To tighten a mower's rubber track, an M12 screw pushes the end wheel's axle along a 13 mm slot in a flat beam wall, and this part links the screw to the axle. The axle's M12 bolt passes through it and clamps it to the wall under a 33 mm washer, 3 mm thick, with a 7.5 mm hexagon head on top. The screw runs parallel to the wall, 19 mm off it, towards a fixed lug 92 mm from the axle; its head is 18 mm across and 7 mm high, and a nut locks it to the part. While the track is being set the screw pushes with up to 600 N, after which the clamped bolt holds the running load. We need 2,400 a year, for mud and wet.

Two holes at right angles, one for the axle bolt and one for the screw, make this an angle. I cut it from 4 mm S235, fold it once and, when both holes are in, paint it black against the mud and wet.

The base is 30 mm wide, with a 13 mm hole on the axle. The toe's outer face stands 25 mm from that hole. With a 4 mm inside bend radius the base stays flat to 17 mm, so the washer, 16.5 mm in radius, lies flat. The screw's head sits inside the toe and ends 14 mm from the axle's centre, clear of the hexagon's corners at 10.4.

The toe stands 32 mm high, with its 13 mm hole 19 mm up, drilled after folding so that the bend cannot shift it. At 600 N the base bends under 600 x 17 = 10.2 N m. On a 30 x 4 section that is 128 MPa, but across the axle hole only 17 x 4 is left, and there it can reach 225 MPa. That is still below the steel's 235, by just 4%, so 600 N is the limit for the screw.

The part in CadQuery (millimetres):

```python
"""Tensioner bracket. Lies on z = 0 round the axle bolt; its toe stands up toward +x."""

import cadquery as cq

PLATE = 4
SLOT_W = 13
BRACKET_W, BRACKET_HEEL, BRACKET_TOE, BRACKET_OUT, SCREW_OUT = 30, 15, 25, 32, 19

bracket = (
    cq.Workplane("XZ")
    .polyline([
        (-BRACKET_HEEL, 0),
        (BRACKET_TOE, 0),
        (BRACKET_TOE, BRACKET_OUT),
        (BRACKET_TOE - PLATE, BRACKET_OUT),
        (BRACKET_TOE - PLATE, PLATE),
        (-BRACKET_HEEL, PLATE),
    ])
    .close()
    .extrude(BRACKET_W / 2, both=True)
)
bracket = bracket.edges("|Y and >X and <Z").fillet(2 * PLATE)
bracket = bracket.edges(cq.selectors.NearestToPointSelector((BRACKET_TOE - PLATE, 0, PLATE))).fillet(PLATE)

bracket = bracket.faces("<Z").workplane(origin=(0, 0, 0)).hole(SLOT_W)
bracket = bracket.faces(">X").workplane(origin=(BRACKET_TOE, 0, SCREW_OUT)).hole(SLOT_W)

result = bracket
```
